- Supports the edge of a plastic carrier tape while a hot rib seals cover tape onto it. The tape slides over it between strokes.
- Datum: the rail's inner face (y = 0, outward) and the height of the rail's tape ledge. The support must lie level with that ledge.
- Rib: 0.5 mm wide, 48 mm long, pressing at y = 0 to 0.5 with up to 75 N, at 140 to 190 °C, 3,000 times an hour.
- The seal head's base carries the part. It offers a seat 8 mm below the ledge, from y = 28.5 to a wall at y = 31, with two M4 screws through the wall at x = ±10.5, 4 mm below the ledge. They reach in 7 mm.
- An 8 mm pull rod moves up and down at x = 0, y = 23.
- The bay in the rail is 48.6 mm long and 8.2 mm deep.
- Two per machine, 300 a year.

Hot pressing and sliding tape both act on one narrow edge, so that edge must be hard, flat and free of rust. I use 420 stainless, milled, hardened to 50 HRC and ground on top, underside and back.

The plate is 48 mm long, as long as the rib, and has 0.3 mm to the bay at each end. It is 8 mm thick, which fills the height from seat to ledge and leaves 0.2 mm under it, so the rail carries none of the force.

It is held only at the back and reaches 28 mm forward. A 10 mm slot, open to the back, lets the pull rod through with 1 mm all round. Beside it 38 mm of width is left, and the stress there is 75 x 28 / 405 = 5 MPa. The plate's own bending lowers the edge by less than 0.01 mm.

Two M4 threads in the back face draw the plate against the wall. Against tipping, each screw holds about 75 x 28 / 4 / 2 = 260 N.

CAD program (build123d, mm):

```python
"""Seal anvil. It carries the tape's flange under the shoe's rib. Ground on top, underside and back, it sits in the base's step, level with the rail's ledge. z = 0 is the middle of its thickness, 4 mm below that ledge."""

import math
from build123d import *

UP = (0, 0, 1)
FRONT = (0, -1, 0)
RIGHT = (1, 0, 0)
CUT = Mode.SUBTRACT
PIPE = 9.73
PITCH = {3: 0.5, 4: 0.7, 5: 0.8, 6: 1, 8: 1.25, 12: 1.75, PIPE: 0.907}
TAP_DRILL = {3: 2.5, 4: 3.3, 5: 4.2, 6: 5, 8: 6.8, 12: 10.2, PIPE: 8.8}
DRILL_POINT = 118
RUN_OUT = 3  # pitches of core hole under a blind thread
ROD_NOTCH = 10
SEAL_ANVIL_T = 8
SEAL_ANVIL_SCREWS = (-10.5, 10.5)
SEAL_STEP_Y = 31
SEAL_ROD_Y = 23
SHOE_L = 48


def at(point, way=UP, spin=0):
    """A place whose z points along way; where way is level, its y points up."""
    across = RIGHT if abs(way[2]) > 0.999 else Vector(UP).cross(Vector(way))
    return Location(Plane(point, across, way)) * Rot(0, 0, spin)


def about(size, middle=0):
    return (middle - size / 2, middle + size / 2)


def patch(us, vs, r=0, mode=Mode.ADD):
    """A rectangle in a sketch, between the given edges."""
    with Locations((sum(us) / 2, sum(vs) / 2)):
        w, h = abs(us[1] - us[0]), abs(vs[1] - vs[0])
        RectangleRounded(w, h, r, mode=mode) if r else Rectangle(w, h, mode=mode)


def bar(a, b, width, mode=Mode.ADD):
    """A round-ended bar in a sketch, from centre a to centre b."""
    with Locations(((a[0] + b[0]) / 2, (a[1] + b[1]) / 2)):
        SlotCenterToCenter(math.dist(a, b), width, rotation=math.degrees(math.atan2(b[1] - a[1], b[0] - a[0])), mode=mode)


def bosses(d, points, way, length, mode=Mode.ADD):
    with Locations(*[at(p, way) for p in points]):
        Cylinder(d / 2, length, align=(Align.CENTER, Align.CENTER, Align.MIN), mode=mode)


def holes(d, points, way, depth):
    """Drilled, reamed or, at a thread's major diameter, tapped holes."""
    bosses(d, points, way, depth, CUT)


def cones(d, end_d, points, way, depth):
    with Locations(*[at(p, way) for p in points]):
        Cone(d / 2, end_d / 2, depth, align=(Align.CENTER, Align.CENTER, Align.MIN), mode=CUT)


def drill_point(d):
    return d / 2 / math.tan(math.radians(DRILL_POINT / 2))


def drilled(d, points, way, depth):
    """Blind holes that end in the drill's point."""
    holes(d, points, way, depth)
    cones(d, 0, [Vector(p) + Vector(way) * depth for p in points], way, drill_point(d))


def tapped(m, points, way, depth):
    """Blind threads, with the core hole running on under them."""
    holes(m, points, way, depth)
    drilled(TAP_DRILL[m], points, way, depth + RUN_OUT * PITCH[m])


wall = SEAL_STEP_Y

with BuildPart() as anvil:
    with BuildSketch():
        patch(about(SHOE_L), (0, wall), 1)
        bar((0, SEAL_ROD_Y), (0, 2 * wall), ROD_NOTCH, CUT)
    extrude(amount=SEAL_ANVIL_T / 2, both=True)
    tapped(4, [(x, wall, 0) for x in SEAL_ANVIL_SCREWS], FRONT, 10)

result = anvil.part
```
